The lid closes a motor's terminal box against hosed water and shelters two cable glands at its rear. Take its seating plane as zero height and the middle of the 128 x 72 mm box as centre, x rearward. M4 screws go down at x ±58, y ±30.5 onto metal stops, and a sponge gasket fills a 2 mm gap below the rim. At x 68 to 72 the box carries an upright arch that holds the glands; it stands on a shelf 66 mm wide, its foot is 60 mm wide and 2 mm below zero, and its top is at 27.5 mm, with flanks leaning 12 degrees and corners of 6 mm radius, and the gasket runs over it, again with a 2 mm gap. Plugs inside stand 26 mm high. Fitters must lift the lid straight up with cables connected. There is 57 mm of free height. The lid belongs to the earthed body. 3,000 a year.

Lifting straight off means that nothing may hook under the glands. I leave the hood open below and behind, and it reaches to x = 82, past the arch. That also lets a plain two-part die form the whole lid without slides. It is A380 with walls of about 2.8 mm, and only the gasket face is milled.

The main part is 36.5 mm high, which leaves over 7 mm above the plugs for their leads. The hood behind it is 40 mm high. Inside, a seat follows the arch at 2 mm, so the gasket is squeezed there as well as along the rim.

The screws sit in recesses on a 4.5 mm thick rim, so short M4 screws do, and the recesses have room for 8 mm serrated washers that carry the earth. The nose slopes and the sides are drafted by 1 degree.

The part in CadQuery (millimetres):

```python
"""Box lid."""

import math
import cadquery as cq

STOCK = 0.5
CLEAR = {3: 3.4, 4: 4.5, 5: 5.5}
BOX_L = 128
BOX_W = 72
LID_GAP = 2
BASE_H = 9
RIM_W = 4
BOX_DRAFT = 1
LID_SCREW = (58, 30.5)
LID_WALL, LID_RIM_H = 2.8, 4.5
WAIST_Y, WAIST_Z = 33.4, 16
SHOULDER_Z, CROWN_Y = 27.5, 24  # the bevel runs from the side wall to the hood's top
NOSE_Z, NOSE_X = 16.5, -30
LID_H, HOOD_H = 36.5, 40
STEP_X, HOOD_END, HOOD_LIFT = (39, 46.5), 82, 3  # the hood's lower edge stands above the lid's
RECESS_R, LID_BLEND = 5, 1.5  # round the screws, and on both edges of each shoulder
ARCH_X, ARCH_Y, ARCH_Z, ARCH_LEAN, ARCH_R = (68, 72), 30, 38.5, 12, 6  # the gasket's land, half the foot, top, flanks, corners
SHELF_Y = 33


def tan(angle):
    return math.tan(math.radians(angle))


def corners(x, y):
    return [(x, y), (-x, y), (-x, -y), (x, -y)]


def mirrored(half):
    """A whole outline from its right half, which runs upward."""
    return [*half, *[(-p[0], *p[1:]) for p in reversed(half)]]


def outline(points):
    """A sketch through (x, y) or (x, y, corner radius)."""
    sketch = cq.Sketch().polygon([p[:2] for p in [*points, points[0]]])
    for p in points:
        if len(p) > 2:
            corner = cq.selectors.NearestToPointSelector((p[0], p[1], 0))
            sketch = sketch.vertices(corner).fillet(p[2]).reset()
    return sketch


def prism(points, plane, start, length):
    """An outline extruded along the plane's normal, from start."""
    return cq.Workplane(plane).workplane(offset=start).placeSketch(outline(points)).extrude(length)


def lid_corners(z, depth, r, taper):
    """Round the lid's four screws, narrowing downward from z: open corners in front, slots at the rear."""
    x, y = LID_SCREW
    front, rear = [], []
    for h, radius in ((0, r), (-depth, r - depth * tan(taper))):
        place = cq.Location((0, 0, h))
        size = 20 + 2 * radius
        front.append(cq.Sketch().rect(size, size).vertices().fillet(radius).reset().moved(place))
        rear.append(cq.Sketch().slot(20, 2 * radius, angle=90).moved(place))
    pair = (
        cq.Workplane("XY", origin=(-x - 10, y + 10, z)).placeSketch(*front).loft(ruled=True)
        .union(cq.Workplane("XY", origin=(x, y + 10, z)).placeSketch(*rear).loft(ruled=True))
    )
    return pair.union(pair.translate((0, -2 * (y + 10), 0)))


def arch(grow, low, x, length):
    """The arch's outline, grown by so much, from the height low; it runs rearward from x.

    Heights here, with ARCH_Z and BASE_H, count from the underside of the box's base, 11 mm below the lid's seating plane.
    """
    foot, top = ARCH_Y + grow / math.cos(math.radians(ARCH_LEAN)), ARCH_Z + grow
    side = [(foot - (low - BASE_H) * tan(ARCH_LEAN), low), (foot - (top - BASE_H) * tan(ARCH_LEAN), top, ARCH_R + grow)]
    return prism(mirrored(side), "YZ", x, length)


def lid_side(z):
    return BOX_W / 2 - z * tan(BOX_DRAFT)


def hood_points(low):
    """The hood's section across the box: (y, z)."""
    return mirrored([(lid_side(low), low), (lid_side(SHOULDER_Z), SHOULDER_Z, 1), (CROWN_Y, HOOD_H, 1)])


def lid_room():
    """The hollow that the core forms from below: the box, the seat on the arch, and the hood, which is open below and behind."""
    front, (rear, hood), side, w = RIM_W - BOX_L / 2, ARCH_X, BOX_W / 2 - RIM_W, LID_WALL
    end, rise = HOOD_END + 1, BASE_H + LID_GAP

    shroud = prism([(hood, -1), (end, -1), (end, HOOD_H), (hood + 1.1, HOOD_H)], "XZ", -BOX_W, 2 * BOX_W)
    section = mirrored([(BOX_W / 2 - w, -1), (BOX_W / 2 - w - 0.8, SHOULDER_Z - 1, 2), (CROWN_Y - 1.2, HOOD_H - w, 2)])
    shroud = shroud.intersect(prism(section, "YZ", -BOX_L, 2 * BOX_L))
    # the hood's lower edge
    arm = LID_SCREW[0] + RECESS_R
    back = arm + BOX_W / 2
    edge = [(back, -SHELF_Y - 10), (back, SHELF_Y + 10), (arm, SHELF_Y + 10), (arm, SHELF_Y),
            (hood, SHELF_Y), (hood, -SHELF_Y), (arm, -SHELF_Y), (arm, -SHELF_Y - 10)]
    shroud = shroud.union(
        cq.Workplane("XY", origin=(0, 0, -1)).polyline(edge).close().extrude(HOOD_LIFT + 1, taper=5)
    )

    profile = [(front, -1), (rear, -1), (rear - 1.1, HOOD_H - w), (STEP_X[1] + 0.6, HOOD_H - w), (STEP_X[0] + 0.6, LID_H - w),
               (NOSE_X + 0.8, LID_H - w, 4), (front + 0.6, NOSE_Z - 1, 2)]
    section = mirrored([(side, -1), (side - 0.3, LID_RIM_H), (WAIST_Y - w, WAIST_Z - 0.5),
                        (WAIST_Y - w - 0.5, SHOULDER_Z + 1.5, 2), (CROWN_Y - 3, HOOD_H - 1)])
    room = (
        prism(profile, "XZ", -BOX_W, 2 * BOX_W)
        .intersect(prism(section, "YZ", -BOX_L, 2 * BOX_L))
        .cut(lid_corners(HOOD_H, HOOD_H + 1, RECESS_R + w + 1.3, 1.6))
    )
    for way in (1, -1):  # the wall from each rear recess to the arch
        wall = [(SHELF_Y - RIM_W + 0.5, -1), (BOX_W, -1), (BOX_W, HOOD_H), (CROWN_Y - 2.5, HOOD_H), (SHELF_Y - RIM_W + 0.2, rise)]
        room = room.cut(prism([(way * y, z) for y, z in wall], "YZ", LID_SCREW[0], BOX_W))
    seat = arch(LID_GAP, rise - 1, rear - 1.5, hood - rear + 3).translate((0, 0, -rise))
    return room.union(seat).union(shroud)


def box_lid_casting():
    front, low = -BOX_L / 2, -STOCK
    profile = [(front, low), (HOOD_END, low), (HOOD_END - 0.7, HOOD_H + 1), (STEP_X[1] + 2, HOOD_H + 1),
               (STEP_X[0], LID_H, 3), (NOSE_X, LID_H, 4), (front + 0.4, NOSE_Z, 1.5)]
    casting = prism(hood_points(low), "YZ", -BOX_L, 2 * BOX_L).intersect(prism(profile, "XZ", -BOX_W, 2 * BOX_W))
    for side in (1, -1):  # the waist between the screws
        waist = [(lid_side(LID_RIM_H), LID_RIM_H), (BOX_W, LID_RIM_H), (BOX_W, HOOD_H), (WAIST_Y - 0.45, HOOD_H), (WAIST_Y, WAIST_Z)]
        casting = casting.cut(prism([(side * y, z) for y, z in waist], "YZ", LID_SCREW[0] - BOX_L, BOX_L))
    casting = casting.cut(lid_corners(HOOD_H, HOOD_H - LID_RIM_H, RECESS_R + 0.7, 1.4))

    def is_ridge(edge):
        c = edge.Center()
        return (
            edge.geomType() == "LINE"
            and SHOULDER_Z - RECESS_R <= c.z <= HOOD_H
            and RECESS_R + 2 - LID_SCREW[0] <= c.x <= STEP_X[0]
            and abs(c.y) > CROWN_Y
        )

    return casting.edges().filter(is_ridge).fillet(LID_BLEND).cut(lid_room())


lid = (
    box_lid_casting()
    .cut(cq.Workplane("XY").rect(4 * BOX_L, 4 * BOX_W).extrude(-2 * STOCK))
    .cut(cq.Workplane("XY").pushPoints(corners(*LID_SCREW)).circle(CLEAR[4] / 2).extrude(LID_RIM_H))
)

result = lid
```
